A centrifuge's lid must stay locked while the rotor turns, even without power. This catch holds the lid's hook. Datum: its pivot, seen from the front; x right, y up, mm.
- Pivot: shoulder 5.94 in diameter, with 3.4 between washer and head.
- Hook, 4 thick, comes down from above: stem from x 2 to 10, barb out to x −2, the barb's upper face at y 40.45, a bevel below it.
- The lid pulls the hook up with 370 N. No pull may open the catch.
- A 4 mm pin in a 3.6 wide fork, at (−11, 30.2), moves in a straight line. A spring pushes it right; a solenoid draws it 3.8 left.
- A switch roller, its top at (0, −48), must be pressed only while the catch rests on the hook. With no hook, the catch turns 5° further.
- It then meets a 7 mm screw head at (−11.1, −29.1).
- Frame above: y 47.
- Make 2,000 a year.

The tooth overlaps the barb from x −2 to 2, centred above the pivot. The hook's pull therefore runs through the pivot and has no lever to turn the catch, however hard someone lifts the lid.

The part is laser cut from 3 mm S235, which fits the 3.4 mm at the pivot and the 3.6 mm fork. The pivot hole is reamed to 6 mm, and zinc protects the surface. The body curves behind the barb to leave it room. At the tooth's root 370 N acts 3.5 mm out on a section 5.7 mm high: 370 x 3.5 / (3 x 5.7² / 6) = 80 MPa, about a third of yield.

The tooth's top slopes, so the hook's bevel pushes it aside on closing. Drawn by the solenoid, the tooth clears the barb by about 1 mm. An upright slot, 7.5 x 4.3 mm, lets the pin run straight while the catch swings.

The tail ends in a rounded point. With no hook it moves 48 x sin 5° = 4.2 mm sideways, off the roller, so an empty lock can't report itself shut.

The part in CadQuery (millimetres):

```python
"""Pawl. The lid pulls the greased tooth straight away from the pivot, so no load can open it. The tail's point presses its switch only while the tooth rests on the hook."""

import cadquery as cq
from math import cos, radians, tan

WALL = 3
Z_DECK = 225
X_SLOT = 37
Y_LOCK = -131
LOCK = cq.Location((X_SLOT - 4, Y_LOCK, 172), (90, 0, 0))
THICK = 3
LOCK_TOP = Z_DECK - WALL - LOCK.toTuple()[0][2]
CATCH_Y = 40.5
BARB_X = -2
STEM = (2, 10)
PIVOT_D = 6
TAIL_L, TAIL_HALF, CAM_R, CAM_ANGLE = 48, 5, 2, 35
SOLENOID_AXIS = 16.8
EYE = (-11, LOCK_TOP - THICK - SOLENOID_AXIS)

nose, throat, top = STEM[0], BARB_X - 1.5, CATCH_Y + 5.7
point = -TAIL_L - CAM_R * (1 / cos(radians(CAM_ANGLE)) - 1)
flank = point + TAIL_HALF * tan(radians(CAM_ANGLE))
outline = [
    (-TAIL_HALF, -12), (-TAIL_HALF, flank), (0, point), (TAIL_HALF, flank), (TAIL_HALF, -12), (8, 0), (throat, 16), (throat, CATCH_Y), (nose, CATCH_Y),
    (nose, CATCH_Y + 1), (-2.5, top), (-8, top), (-18, 36), (-18, 24), (-8, 0),
]

pawl = (
    cq.Workplane("XY")
    .polyline(outline)
    .close()
    .extrude(THICK / 2, both=True)
    .edges("|Z")
    .filter(lambda e: -20 < e.Center().y < 40 or e.Center().y > 40 and e.Center().x < -5)
    .fillet(4)
    .edges("|Z")
    .edges("<Y")
    .fillet(CAM_R)
    .moveTo(0, 0)
    .circle(PIVOT_D / 2)
    .moveTo(EYE[0], EYE[1] + 0.4)
    .slot2D(7.5, 4.3, 90)
    .extrude(THICK, both=True, combine="cut")
)

result = pawl
```
